This is the upright wall across a pallet stacker's body, tying its two mast posts together. Positions are from the truck's middle and the floor.

- Mast posts: 318 to 362 out each side; the wall welds to their backs.
- Lift cylinder shelf, underside at 258, welds to the front and brings up to 26.5 kN down.
- Two upright ribs, 56 to 66 out each side, weld to the front from the shelf up to a cross tube at 843 to 943, and take the bending from the shelf's overhang.
- A sprung wheel frame passes through the wall's plane, 152 each side and up to 256 high.
- Two side webs weld to the back, inner faces at 185.
- Caster plates, outside those webs, have their tops at 148.
- Roof underside at 1,162, held by three M4 screws from above.
- Power unit, 16 kg: two M10 screws at 210 and 280 left, 710 high, with a 22 mm oil fitting between.
- Leg cables: 40 mm grommets at 232 each side, 215 high.
- An electrical plate hangs on five M6 screws.
- Battery strap, on the back: two M6 screws at 25 each side, 776 high.
- Cable duct, on the back: one M5 screw at 255 right, 1,140 high.
- Clamp for the drive motors' leads, on the back: two M4 screws 10 apart, about a point 135 right and 743 high, their line leaning 30 degrees to the left.
- Wi-Fi client and speaker, on the front, at 228 left, 1,102 high and 232 left, 990 high: each has a 24 mm cable hole behind its middle and two M4 screws, 72 and 64 apart.

We build 120 a year.

One flat plate can tie the posts, carry the shelf and hold the equipment, so I laser cut it from 12 mm S355, drill it in a jig and weld it in.

It is 708 wide, which stops 8 mm short of each post's outer face and leaves a ledge for the weld. It runs from 148, on the caster plates, up to the roof at 1,162. A window 370 wide, up to 258, lets the wheel frame through with 2 mm over its highest point. The window's corners have a 20 mm radius.

Strength in its own plane does not set the thickness: 26.5 kN over two 904 x 12 sections is only 1.2 MPa of shear. Threads do, above all the M4 holes tapped into the top edge, which keep 4 mm of steel on each side. M6 screws need no nuts: the electrical plate's are 12 long and pass through 6 mm of plate, so they engage over 6 mm, one diameter, which is enough in S355.

The oil fitting passes through a 30 mm hole.

The part in build123d (millimetres):

```python
"""Bulkhead, drawn lying on its back face.

x is the truck's y, to the left from its middle; y is the truck's z, up from the floor; z runs forward from the back face.
"""

from types import SimpleNamespace as Sizes
from build123d import *

SIDES = (1, -1)
UPRIGHT_D = 95
MAST_Y = 362
BULKHEAD_T, BULKHEAD_Z = 12, 258
BULKHEAD_X = -UPRIGHT_D - BULKHEAD_T
DUCT_WALL = 2
DUCT_Y = -255
DUCT_SCREWS = (1140, 1720)
HEAD_T = 4
COVER_Z = (148, 1003)
ROOF_Z = 1165
HOOD_T = 3
BULKHEAD_TOP = ROOF_Z - HOOD_T
ROOF_SCREWS = (-180, 0, 300)
SKIRT_T = 3
CHEEK_Y = 185
CHEEK_T = 10
DECK_Z, DECK_T = 325, 10
LEG_HOLE = (232, 215)
GROMMETS = {"Deck": (54, DECK_T), "Cheek": (44, CHEEK_T), "Bulkhead": (40, BULKHEAD_T), "Duct": (25, DUCT_WALL), "Head": (25, HEAD_T), "Bumper": (12, SKIRT_T)}  # hole, wall
LEAD_CLAMP = Sizes(pitch=19, half=8, long=20, squeeze=0.4, screws=10, swivel=(3, 234), frame=(-135, 743), tilt=30)  # swivel: x from the axis, and z; frame: y and z
BATTERY = (175, 350, 320)
RAIL_W = 90
TRAY_T = 3
TRAY_Z = DECK_Z + DECK_T + RAIL_W
BATTERY_TOP = TRAY_Z + TRAY_T + BATTERY[2]
STRAP_LEG = 40
STRAP_PITCH = 50
PUMP_AT, PUMP_BOLTS, PUMP_BLOCK = (-170, 245, 670), 70, (112, 100, 80)
PUMP_PORT_Z = PUMP_AT[2] + PUMP_BLOCK[2] / 2
PANEL_SCREWS = [(-265, 372), (-328, 790), (160, 810), (160, 1015), (-195, 1130)]
MAST_UNITS = {"Wi-Fi client": ((228, 1102), (84, 116, 40)), "Speaker": ((232, 990), (76, 76, 32))}
PITCH = {3: 0.5, 4: 0.7, 5: 0.8, 6: 1, 8: 1.25, 10: 1.5, 12: 1.75}
CLEARANCE = {3: 3.4, 4: 4.5, 5: 5.5, 6: 6.6, 8: 9, 10: 11, 12: 13.5}
UP = (0, 0, 1)
BACK = (-1, 0, 0)
LEFT = (0, 1, 0)
RIGHT = (0, -1, 0)
HANG = (Align.CENTER, Align.CENTER, Align.MAX)
CUT = Mode.SUBTRACT


def facing(point, way=UP, x_dir=None):
    """A place on a face; its z points out of the face."""
    return Location(Plane(origin=point, x_dir=x_dir, z_dir=way))


def spots(points, z, way=UP):
    return [facing((*tuple(p)[:2], z), way) for p in points]


def grid(pitch, middle=(0, 0)):
    return [(middle[0] + i * pitch[0] / 2, middle[1] + j * pitch[1] / 2) for i in SIDES for j in SIDES]


def drill(places, d, depth):
    with Locations(*places):
        Cylinder(d / 2, depth, align=HANG, mode=CUT)


def tap_blind(places, size, depth):
    drill(places, size, depth)
    drill(places, size - PITCH[size], depth + 3 * PITCH[size])


def shape(points, radius=0):
    """A polygon with round corners; a point's third number is its own radius."""
    with BuildSketch() as sketch:
        Polygon(*[p[:2] for p in points], align=None)
        for x, y, *own in points:
            if r := own[0] if own else radius:
                fillet(sketch.vertices().sort_by_distance((x, y, 0))[0], r)
    return sketch.sketch


def unit_holes(size):
    """In the ears at a unit's sides."""
    return [(s * (size[0] / 2 - 6), 0) for s in SIDES] if size[0] < 200 else grid((size[0] - 12, 48))


def strap_screws():
    return [(s * STRAP_PITCH / 2, BATTERY_TOP + STRAP_LEG - 12) for s in SIDES]


def frame_clamp():
    return facing((BULKHEAD_X - LEAD_CLAMP.half, *LEAD_CLAMP.frame), BACK, RIGHT) * Rot(0, 0, LEAD_CLAMP.tilt)


def clamp_screws(clamp=Location()):
    return [clamp * Pos(0, s * LEAD_CLAMP.screws / 2, LEAD_CLAMP.half) for s in SIDES]


t = BULKHEAD_T
with BuildPart() as part:
    half = [(MAST_Y - 8, BULKHEAD_TOP), (MAST_Y - 8, COVER_Z[0]), (CHEEK_Y, COVER_Z[0]), (CHEEK_Y, BULKHEAD_Z, 20)]
    extrude(shape(half + [(-y, *rest) for y, *rest in half[::-1]]), t, dir=UP)
    drill(spots([(s * LEG_HOLE[0], LEG_HOLE[1]) for s in SIDES], t), *GROMMETS["Bulkhead"])
    drill(spots([(PUMP_AT[1], PUMP_PORT_Z)], t), 30, t)
    drill(spots([middle for middle, _ in MAST_UNITS.values()], t), 24, t)
    drill(spots([(PUMP_AT[1] + s * PUMP_BOLTS / 2, PUMP_PORT_Z) for s in SIDES], t), CLEARANCE[10], t)
    drill(spots([(y + dy, z + dz) for (y, z), size in MAST_UNITS.values() for dy, dz in unit_holes(size)], t), 4, t)
    drill(spots(PANEL_SCREWS + strap_screws(), t), 6, t)
    drill(spots([(DUCT_Y, DUCT_SCREWS[0])], t), 5, t)
    drill(spots([(p.position.Y, p.position.Z) for p in clamp_screws(frame_clamp())], t), 4, t)
    tap_blind([facing((y, BULKHEAD_TOP, t / 2), LEFT) for y in ROOF_SCREWS], 4, 10)

result = part.part
```
